On a pipe crawler the camera arm swings about a fixed 12 mm shaft between two steel rails, and something must keep it central. Measured along the shaft, the gap from the arm's side, where an acetal bush ends flush, to the rail's inner face is 15.4 mm on each side. The rod of a gas strut crosses the gap as near as 11 mm from the shaft's axis. Sideways knocks on the camera bring up to 150 N along the shaft, the arm turns slowly through 71°, and the place is open to sewage and grit. At two for each crawler, the year's need is 600.

A plain sleeve over the shaft does the whole job. It is 15.3 mm long, so 0.1 mm of play remains in each gap and the arm can't be clamped when the rails are screwed up.

The bore is 12.1 mm, which slides over the shaft by hand. The outside is 15 mm: a radius of 7.5 mm stays 3.5 mm clear of the strut's rod. The ring that is left bears on the acetal bush with at least 47 mm², so 150 N gives about 3 MPa, low for acetal that moves slowly.

Stainless 303 doesn't rust against the shaft, and it turns and parts off from bar in one chucking. One outer edge has a 0.3 mm chamfer.

The model, in CadQuery:

```python
"""Pivot spacer."""

import cadquery as cq

RAIL_X = 34.4
ARM_X = 19
PIVOT_D = 12


def turned(profile):
    """The solid of a closed (radius, z) profile about Z."""
    return cq.Workplane("XZ").polyline(profile).close().revolve(360, (0, 0), (0, 1))


bore = PIVOT_D + 0.1
outside = 15
length = RAIL_X - ARM_X - 0.1

result = turned(
    [
        (bore / 2, 0),
        (outside / 2, 0),
        (outside / 2, length - 0.3),
        (outside / 2 - 0.3, length),
        (bore / 2, length),
    ]
)
```
